The same pin serves at two places in a 3 t plate clamp, 10,000 a year in all, through 21 mm bores in two side walls whose outer faces are 28.5 mm from the middle plane. At the upper place it carries a hub 40 mm wide with up to 105 kN, between wall faces 20.5 mm from the middle; at the lower one a cam 16 mm wide with about 90 kN, between bosses 8.6 mm from the middle. It works in rain, must neither slide nor turn, and has to come out with hammer and punch; around each bore the walls have raised collars, 12 to 20 mm in radius and up to 36 mm from the middle plane, with gaps that face each other across the bore.

The upper place decides the size. Half of 105 kN acts 14.5 mm from the middle of the wall, so a 20.8 mm pin bends at 52,500 × 14.5 / 883 = 860 MPa. An 18 mm pin would reach 1,330 MPa, about the yield of the hardened steel.

It is turned from 42CrMo4 bar, hardened and ground to run in the 21 mm bores with 0.2 mm of play, then zinc plated against rust and baked.

A 5 mm cross hole at each end, 31.8 mm from the middle, takes a spring pin that lies in the collars' gaps. That stops both sliding and turning, and a punch drives it out again. The holes are outside the walls, so they don't weaken the loaded length. They are countersunk to 6 mm to start the spring pins. The pin is 75 mm long, with 0.8 mm chamfers to lead it through the bores.

The part in OpenSCAD (millimetres):

```openscad
// Load pin.

$fn = 96;

PIN_BORE = 21;
PLAY = 0.2;
PIN_LENGTH = 75;
PIN_CHAMFER = 0.8;
ROLL_D = 5;
ROLL_AT = 31.8;
ROLL_SINK = 6;
bore = PIN_BORE;
length = PIN_LENGTH;

radius = (bore - PLAY) / 2;
eps = 0.01;

module pin() {
    rotate_extrude()
        polygon([
            [0, -length / 2],
            [radius - PIN_CHAMFER, -length / 2],
            [radius, -length / 2 + PIN_CHAMFER],
            [radius, length / 2 - PIN_CHAMFER],
            [radius - PIN_CHAMFER, length / 2],
            [0, length / 2]
        ]);
}

// Cross hole along x, with a 90 degree countersink at both ends
module roll_hole() {
    top = radius + eps;
    neck = radius - (ROLL_SINK - ROLL_D) / 2;

    rotate([0, 90, 0])
        rotate_extrude()
            polygon([
                [0, -top],
                [ROLL_SINK / 2 + eps, -top],
                [ROLL_D / 2, -neck],
                [ROLL_D / 2, neck],
                [ROLL_SINK / 2 + eps, top],
                [0, top]
            ]);
}

difference() {
    pin();
    for (z = [ROLL_AT, -ROLL_AT])
        translate([0, 0, z])
            roll_hole();
}
```
